This is the load floor of a wheeled robot's base: 60 kg may stand anywhere in front of the lifting column. It also carries the base's side wall, 415 x 547 mm inside with 53.5 mm corners, centred 117 mm ahead of the column. A loose mat will cover it.

Datum: the column's centre.
- Three bulkheads, 260 mm wide, support it. They have M3 nuts at 115 mm to each side, 323 and 179 mm ahead and 123 mm behind, and behind also at 40 mm.
- The moving column sleeve, 236 x 120 mm with 28 mm corners, passes through.
- A collar round the column is held by M3 screws at (21, 80.5), (63, 80.5), (104.6, 78.8) and (134, 56.3) mm, to both sides, ahead and behind.
- The battery, 284 x 126 mm, lifts out 251 mm ahead. Its hatch lies flush and rests on the front two bulkheads.

50 a year, indoors.

Right against the collar, between the second and third bulkheads, 600 N in a line across the floor puts about 30 N m into the two strips beside the column opening, 171 mm wide together. In 3 mm sheet that is 119 MPa, without counting the side wall's help; 5052-H32 yields at about 190, but within some 25 mm of the weld only at about 90. In 2 mm it would be 268 MPa, so 3 mm it is.

At one side the same load is worse, for one strip takes nearly all of it. By itself that strip would see 238 MPa beside the column, and 242 MPa beside the battery opening, where it is 59.5 mm wide and spans 144 mm between screws. So the sheet can't do without the side wall. That is 1.5 mm thick and 95 mm deep, and even alone it would carry the 30 N m at 14 MPa.

But the wall stands 78 mm outside the bulkheads' ends, and the sheet must bear the load across to them. With 600 N at the very edge that is 47 N m. Spread by the wall over all 415 mm of sheet that the battery opening leaves there, it makes 75 MPa; near the load it is more, and how much is not worked out. So the first deck, welded to its wall and screwed to its bulkheads, must be tried with 60 kg at its edges and front corners, and must not stay bent.

The blank is laser-cut flat, then drilled. It fills the side wall and is welded to it, and the two are coated together.

The column opening leaves 4 mm all round the sleeve. The battery opening is 296 x 132 mm, with a 200 mm wide bay at front and back, where the hatch's tabs reach the bulkheads. Eight countersunk M3 screws leave the top flat under the mat. The sixteen collar holes are threaded in the sheet itself, so no nuts are needed below.

CAD program (OpenSCAD, mm):

```openscad
// Deck. The origin is on the ground under the column's centre, and ahead is -y; the sheet lies at z = 240.5 to 243.5.

$fn = 96;
eps = 0.01;

BASE_W = 418;
BASE_L = 550;
BASE_R = 55;
BASE_Y = -117;
DECK_Z = 245;
DECK_T = 3;
MAT_T = 1.5;
COVER_T = 1.5;
DECK_UNDER = DECK_Z - MAT_T - DECK_T;
BULKHEADS = [[-334, 180], [-168, 0], [112, 180]];  // y, turn
BULKHEAD_SCREWS = [-115, -40, 40, 115];
BULKHEAD_HOLE_Y = 11;
BATTERY_Y = -251;
HATCH = [148, 66];  // half sizes of the battery's hatch under the mat, and of its tabs on the bulkheads
HATCH_TAB = [100, 78];
HATCH_R = 3;
OUTER_W = 260;
OUTER_D = 140;
OUTER_R = 38;
INNER_W = 236;
INNER_D = 120;
INNER_R = 28;
COLLAR_SCREW_OUT = 10.5;
COLLAR_SCREW_X = [21, 63];
COLLAR_SCREW_ANGLES = [15, 60];
COLLAR_HOLE_D = 3;
CLEAR = 3.4;  // M3
HEAD = 6.72;  // M3 countersunk


module oblong(w, h, r, inset = 0, v = 0) {
    translate([0, v])
        offset(r = r - inset, $fn = 192)
            square([w - 2 * r, h - 2 * r], center = true);
}

module hatch_outline() {
    translate([0, BATTERY_Y])
        offset(r = -HATCH_R) offset(delta = HATCH_R)
            offset(r = HATCH_R) offset(delta = -HATCH_R) {
                square(2 * HATCH, center = true);
                square(2 * HATCH_TAB, center = true);
            }
}

module hole(d, depth) {
    translate([0, 0, -depth - eps])
        cylinder(d = d, h = depth + 2 * eps);
}

module countersunk(head, clear, depth) {
    rotate_extrude()
        polygon([
            [0, eps], [head / 2, eps], [head / 2, 0],
            [clear / 2, (clear - head) / 2],
            [clear / 2, -depth - eps], [0, -depth - eps]
        ]);
}

function in_hatch(p) = abs(p[0]) < HATCH_TAB[0] && abs(p[1] - BATTERY_Y) < HATCH_TAB[1];

// Those outside the battery's hatch.
function deck_screws() = [
    for (b = BULKHEADS, x = BULKHEAD_SCREWS)
        let (p = [x, b[0] - BULKHEAD_HOLE_Y * cos(b[1])])
        if (!in_hatch(p)) p
];

// Those of the front half, on the deck.
function collar_screws() =
    let (
        r = OUTER_R + COLLAR_SCREW_OUT,
        x0 = OUTER_W / 2 - OUTER_R,
        y0 = OUTER_D / 2 - OUTER_R,
        spots = concat(
            [for (x = COLLAR_SCREW_X) [x, -y0 - r]],
            [for (a = COLLAR_SCREW_ANGLES) [x0 + r * sin(a), -y0 - r * cos(a)]]
        )
    )
    [for (p = spots, s = [-1, 1]) [s * p[0], p[1]]];


module deck() {
    difference() {
        translate([0, 0, DECK_UNDER])
            linear_extrude(height = DECK_T)
                difference() {
                    oblong(BASE_W, BASE_L, BASE_R, COVER_T, BASE_Y);
                    oblong(INNER_W, INNER_D, INNER_R, -4);
                    hatch_outline();
                }

        translate([0, 0, DECK_UNDER + DECK_T]) {
            for (p = deck_screws())
                translate(p) countersunk(HEAD, CLEAR, DECK_T);
            for (turn = [0, 180], p = collar_screws())
                rotate([0, 0, turn]) translate(p) hole(COLLAR_HOLE_D, DECK_T);
        }
    }
}

deck();
```
